- Job: holds the upper end of a battery cover shut on the back of a worn suit, and lets a gloved thumb open it.
- Datum: midway between two screw bosses, on their faces. x points toward the cover, z outward.
- Bosses: at y = ±15, facing inward, for 2.2 mm thread-forming screws driven from inside.
- Cover: its edge lies at x = 4.3, its outer face at z = 26.3.
- Shell: the catch stands in a notch from x = -6.3 to 3.7, 18.6 wide, whose foot is at z = 20.5.
- Load: the cover's foam seal pushes outward, about 10 N here.
- Opening: no more than 10 N of thumb force.
- Environment: splashes, dust; opened several times a shift.
- 100 a year.

The seal pushes all day and the thumb only for a second, so I let the seal pull along the spring and the thumb bend it. The catch is a standing hook: a leg 2.2 thick and 18 wide rises from a screwed foot, and its nose laps the cover's edge by 1.5.

With about 22 of free leg in PA12 (1650 MPa), drawing the nose back 1.5 takes 7 to 8 N, at about 14 MPa in the root. The seal's 10 N acts 2.6 beside the leg's middle and adds only about 2 MPa; the nose gives back a few tenths of its grip.

The nose is bevelled, so the cover snaps under it. Two grooves on top leave ribs for a glove. The foot is 38 long, and its screw heads sink into wells from below.

It is sintered on edge, so the leg bends along the layers and not across them. A small bevel eases the leg into the foot.

CAD program (build123d, mm):

```python
"""Cover catch. A standing hook: its leg takes the seal's push as a straight pull, and a thumb draws its nose 1.5 off the cover with 8 N.

The brief's datum lies at x = -87, y = 0, z = 9 here; the axes point the same way."""

from build123d import *

SIDES = (-1, 1)  # toward -y and +y
CLEAR = {2.2: 2.7, 2.5: 2.7, 3: 3.4, 4: 4.5, 5: 5.5}  # clearance holes


def rod(d, z0, z1, at=(0, 0), place=Location()):
    """A cylinder that stands on (x, y) from z0 to z1."""
    return place * Solid.make_cylinder(d / 2, abs(z1 - z0), Plane((*at, min(z0, z1))))


def block(xs, ys, zs, place=Location()):
    """A box between the given pairs of coordinates."""
    return place * Solid.make_box(*(abs(b - a) for a, b in (xs, ys, zs)), Plane(tuple(min(p) for p in (xs, ys, zs))))


def screw_way(size, place, grip, head, holes=CLEAR):
    """The hole of a screw whose head bears on the place's origin, and the well over it."""
    return [rod(holes[size], -grip - 0.5, 1, place=place), rod(head, 0, 70, place=place)]


def pairs(points):
    return [(x, s * y) for x, y in points for s in SIDES]


LATCH_X = -93.3
LATCH_END = -83.3
LATCH_WIDE = 18
LATCH_HOOK = 35.25
CATCH_LEG, CATCH_FOOT, CATCH_SCREWS = 2.2, (2, 5.5, 9), pairs([(-87, 15)])  # the foot's underside, its screws' seats and its top
OVER = Rot(180, 0, 0)


def catch_places():
    return [Pos(*p, CATCH_FOOT[1]) * OVER for p in CATCH_SCREWS]


x, z, (low, seat_z, top), (screw_x, screw_y) = LATCH_END - 0.2, LATCH_HOOK, CATCH_FOOT, CATCH_SCREWS[1]
back, nose = LATCH_X + 2.2, x + 2.3
with BuildPart() as catch:
    with BuildSketch(Plane.XZ):
        Polygon((x, low), (x, z), (nose, z), (nose, z + 0.8), (nose - 1.6, z + 2.4), (back, z + 2.4), (back, z - 2.5), (x - CATCH_LEG, z - 2.5), (x - CATCH_LEG, top + 1.5), (x - CATCH_LEG - 1.5, top),
                (2 * screw_x - x, top), (2 * screw_x - x, low), align=None)
        with Locations((back + 2.2, z + 2.4), (back + 5.4, z + 2.4)):  # thumb ribs stand between these grooves
            Rectangle(1.5, 2, mode=Mode.SUBTRACT)
    extrude(amount=LATCH_WIDE / 2, both=True)
    add(block((2 * screw_x - x, x), (-screw_y - 4, screw_y + 4), (low, top)))
    add([h for p in catch_places() for h in screw_way(2.2, p, top - seat_z, 4.8)], mode=Mode.SUBTRACT)

result = catch.part
```
